We need the screw that levels a surveying instrument; three carry it, so 4,500 a year. Heights are from the base plate's underside, at mid travel.

The screw stands on a hard 6 mm ball, centre at 8.2, which it must hold. Around it is a 12 mm socket with its floor at 6. A spring plate, underside at 10, 0.8 thick, with a 9.4 mm hole, holds the screw down; the screw enters from below and must lift the plate by 0.2 mm.

A plastic knob with an 8.3 mm bore from 13 to 21.5 is pushed on from above. An M8 x 0.75 nut, from 26.5 to 42, travels 5 mm each way. A 9 mm stop washer under an M4 screw sits on top, at 47.

The screw leans up to 6 degrees. Allow for a pull of 55 N on it when the instrument is snatched. It works outdoors, in rain and grit.

The screw lives in rain and grit and needs a fine thread, so it is turned from 303 stainless bar.

The foot has an 11 mm collar. It overlaps the spring plate's hole by 0.8 mm all round and leaves 0.5 mm in the socket for leaning. Its top is at 10.2, which gives the 0.2 mm of lift. A 5.98 mm bore grips the ball. The foot ends 1 mm above the socket's floor, and a lean of 6 degrees uses 0.4 mm of that.

The knob has to pass the M8 thread, so its knurl is larger, at 8.4 mm, and bites into the 8.3 mm bore. A 6.8 mm relief separates knurl and thread.

The thread starts at 23.5, so the nut keeps 13.5 mm of engagement at its lowest. The top is tapped M4, 7 mm deep.

Strength is no issue: where the ball's bore thins the shank, 55 N over 27 mm² is 2 MPa.

The model, in CadQuery:

```python
"""Footscrew."""

import math
import cadquery as cq

PITCH = {2: 0.4, 2.5: 0.45, 3: 0.5, 4: 0.7, 5: 0.8}  # ISO metric coarse
PLATE_T = 10
BALL_D = 6
BALL_SEAT_D = 5.98
VEE_PIN_D = 3
VEE_W = 8
VEE_Z = 3
VEE_PIN_Y, VEE_PIN_Z = (VEE_W - VEE_PIN_D) / 2, VEE_Z + VEE_PIN_D / 2
BALL_Z = VEE_PIN_Z + math.sqrt((BALL_D + VEE_PIN_D) ** 2 / 4 - VEE_PIN_Y**2)
FOOT_PRELOAD = 0.2
FOOT_WELL_Z = 21.5
FOOT_KNURL_D = 8.4
FOOT_THREAD = 8
FOOT_TOP = 47
FOOTSCREW = ([(8, 7), (11, 8.2), (11, PLATE_T + FOOT_PRELOAD), (FOOT_KNURL_D, PLATE_T + FOOT_PRELOAD), (FOOT_KNURL_D, FOOT_WELL_Z), (6.8, FOOT_WELL_Z), (6.8, 23.5),
              (FOOT_THREAD, 23.5), (FOOT_THREAD, 46.5), (7, FOOT_TOP)], [(6.4, 7), (BALL_SEAT_D, 7.3), (BALL_SEAT_D, BALL_Z + BALL_D / 2), (0, BALL_Z + BALL_D / 2)])
FOOT_TAP_D, FOOT_TAP_DEPTH = 4, 7


def spin(outside, inside):
    """Revolves an outside and an inside profile, each of (diameter, z) from the bottom up."""
    points = outside + [(0, outside[-1][1])] + inside[::-1]
    return (
        cq.Workplane("XZ")
        .polyline([(d / 2, z) for d, z in points])
        .close()
        .revolve(360, (0, 0, 0), (0, 1, 0))
    )


def tap_hole(body, z, d, depth):
    """A blind thread at its major diameter, drilled two pitches deeper."""
    return (
        body.copyWorkplane(cq.Workplane("XY", origin=(0, 0, z)))
        .hole(d, depth)
        .copyWorkplane(cq.Workplane("XY", origin=(0, 0, z)))
        .hole(d - PITCH[d], depth + 2 * PITCH[d])
    )


result = tap_hole(spin(*FOOTSCREW), FOOT_TOP, FOOT_TAP_D, FOOT_TAP_DEPTH)
```
